Needed 150 times a year, this small sun gear passes up to 0.9 N m from the first to the second planetary stage of a hand-turned spring adjuster. From the end face of the spring's arbor, taken as zero on the common axis, four planets of module 0.5 and 18 teeth, on a 9 mm radius, reach up to 3.75 mm; the first stage's carrier, with a 5.55 mm square hole, lies from 3.85 to 5.35 mm; and the first sun's nose, 2.98 mm in diameter, comes in from that side to 0.55 mm and turns four times as fast as this gear, which it centres.

Planets of 18 teeth at a 9 mm radius leave 18 teeth for the sun. The torque puts 0.9 / 0.0045 / 4 = 50 N on each mesh, or about 90 MPa at a tooth's root over 3.6 mm of contact, so 42CrMo4 as sold is enough. The blank is turned and reamed, the mill cuts the square, and the teeth are hobbed.

The teeth are 3.7 mm wide and start 0.15 mm from the arbor's end. Beyond them a 7.5 mm stub is milled to a 5.5 mm square, 1.5 mm long, which fills the carrier's thickness and drives through 0.05 mm of play. The stub is smaller than the 7.83 mm root circle, so the hob runs out over it freely. A 3.03 mm bore goes right through for the nose, with a countersink at the square's end to lead it in.

CAD program (build123d, mm):

```python
"""Carrier sun. Z runs along the common axis toward the carrier; the end face of the spring's arbor lies at Z = 9.95."""

import functools
import math
from build123d import *

LEAD = 0.3
MODULE = 0.5
SUN_TEETH = 18
BACKLASH = 0.05
CARRIER_SUN_FACE = (10.1, 13.8)
CARRIER = (13.8, 15.3)
CARRIER_STUB_D = 7.5
SQUARE = 5.5
INTERSECT = Mode.INTERSECT


def polar(r, angle):
    return r * math.cos(math.radians(angle)), r * math.sin(math.radians(angle))


def tooth_points(teeth, tip, root, thicker):
    """For each involute tooth, its flanks as (root, pitch, tip) points: first the rising one, then the falling one."""
    pitch_r = MODULE * teeth / 2
    base_r = pitch_r * math.cos(math.radians(20))
    involute = lambda r: math.tan(a := math.acos(min(base_r / r, 1))) - a
    half = lambda r: math.degrees((math.pi * MODULE / 2 + thicker) / 2 / pitch_r + involute(pitch_r) - involute(r))
    radii = (pitch_r - root * MODULE, pitch_r, pitch_r + tip * MODULE)
    return [([polar(r, 360 * k / teeth - half(r)) for r in radii], [polar(r, 360 * k / teeth + half(r)) for r in radii[::-1]]) for k in range(teeth)]


@functools.cache
def gear_outline(teeth, tip=1, root=1.17, thicker=-BACKLASH):
    flanks = [flank for tooth in tooth_points(teeth, tip, root, thicker) for flank in tooth]
    with BuildSketch() as gear:
        with BuildLine():
            for flank, following in zip(flanks, flanks[1:] + flanks[:1]):
                ThreePointArc(*flank)
                Line(flank[-1], following[0])
        make_face()
    return gear.sketch


PLANET_BORE = 3.03

with BuildPart() as sun:
    extrude(Pos(Z=CARRIER_SUN_FACE[0]) * gear_outline(SUN_TEETH), CARRIER_SUN_FACE[1] - CARRIER_SUN_FACE[0])
    with BuildSketch(Plane.XY.offset(CARRIER[0])):
        Circle(CARRIER_STUB_D / 2)
        Rectangle(SQUARE, SQUARE, mode=INTERSECT)
    extrude(amount=CARRIER[1] - CARRIER[0])
    with Locations((0, 0, CARRIER[1])):
        CounterSinkHole(PLANET_BORE / 2, PLANET_BORE / 2 + LEAD, 6, 90)

result = sun.part
```
